This is the hinge pin between a crank and the forked link that straddles it, on a motion platform.

From the joint's middle plane, the link's legs run from 39 to 60 mm on each side. The leg on the plus side has a 22 mm bore, the other a 17 mm bore. Two bearings with 17 mm bores sit on the pin, centred at +13 and -21 mm. With their spacers they form a stack 76 mm long, which starts at the minus leg's inner face. The pin must clamp that stack against the minus leg without squeezing the legs together, because the gap between them varies. A cap, 22 mm wide and 4.5 mm thick, lies on the minus leg's outer face and takes a countersunk M6 x 16 screw.

A hard stop puts 4.8 kN on one bearing. A rare stop on the brakes alone may reach 16 kN, and the joint is then inspected. The pin swings some 80 degrees, indoors, and shows from outside. It should come out with hand tools. We build 180 joints a year.

If the head clamped on the outside of its leg, the fork would bend before the stack was tight. So the head is a 21.97 mm cylinder, 26 mm long, that slides through the 22 mm bore. Its shoulder presses on the stack at +37 mm, 2 mm short of the leg, and 3 mm of it stands out at the far end.

The shank is 16.98 mm and 95.5 mm long. It ends 1.5 mm short of the other leg's outer face, where an M6 thread, 14 mm deep, lets a screw draw it in.

With the legs as supports 99 mm apart, 4.8 kN at +13 mm bends the pin with 4,800 x 62.5 x 36.5/99 = 111 N m, or 230 MPa. At 16 kN it would be about 770 MPa, close to yield, so a pin that has seen that is checked for straightness. This calls for 42CrMo4. It is turned, then shank and head are ground in one holding, so they are in line, and zinc plated. Only the shank's end has a centre hole, so the blank keeps a stub beyond the head to be held by, which is cut off before plating.

The model, in CadQuery:

```python
"""Knee pin. Origin on the shoulder, 37 mm to the plus side of the joint's middle plane; z points to the minus side. The long head slides through its leg."""

from math import radians, tan
import cadquery as cq

PITCH = {3: 0.5, 4: 0.7, 5: 0.8, 6: 1, 8: 1.25, 12: 1.75, 16: 2}
DRILL_POINT = 140
FORK_HALF = 60
FORK_GAP = 39
KNEE_BORE = 17
KNEE_HEAD_BORE = 22
KNEE_HEAD_T = 3
KNEE_PIN_D, KNEE_HEAD_D = KNEE_BORE - 0.02, KNEE_HEAD_BORE - 0.03
KNEE_PLAY, KNEE_END_GAP = 2, 1.5  # room between the stack and the plus leg, and between the pin and the cap
KNEE_SHOULDER = FORK_GAP - KNEE_PLAY
KNEE_PIN_L, KNEE_HEAD_L = KNEE_SHOULDER + FORK_HALF - KNEE_END_GAP, FORK_HALF + KNEE_HEAD_T - KNEE_SHOULDER
KNEE_THREAD, KNEE_DRILL, KNEE_CENTRE_D = 14, 18, 7


def round_part(points):
    """A round piece from its half section (radius, z)."""
    return cq.Workplane("XZ").polyline(points).close().revolve(360, (0, 0, 0), (0, 1, 0))


def blind_thread(d, thread, drilled):
    """A tapped hole from z = 0 down, with its core hole and the drill's point."""
    core = (d - PITCH[d]) / 2
    return round_part([(0, 0), (0, -drilled - core / tan(radians(DRILL_POINT / 2))), (core, -drilled), (core, -thread), (d / 2, -thread), (d / 2, 0)])


r, head = KNEE_PIN_D / 2, KNEE_HEAD_D / 2
pin = round_part([(0, -KNEE_HEAD_L), (head - 1, -KNEE_HEAD_L), (head, 1 - KNEE_HEAD_L), (head, 0), (r, 0), (r, KNEE_PIN_L - 1.5), (r - 1.5, KNEE_PIN_L), (0, KNEE_PIN_L)])
pin = pin.cut(blind_thread(6, KNEE_THREAD, KNEE_DRILL).translate((0, 0, KNEE_PIN_L)))
pin = pin.faces(">Z").workplane(origin=(0, 0, KNEE_PIN_L)).cskHole(4, KNEE_CENTRE_D, 60, depth=3)  # centre hole

result = pin
```
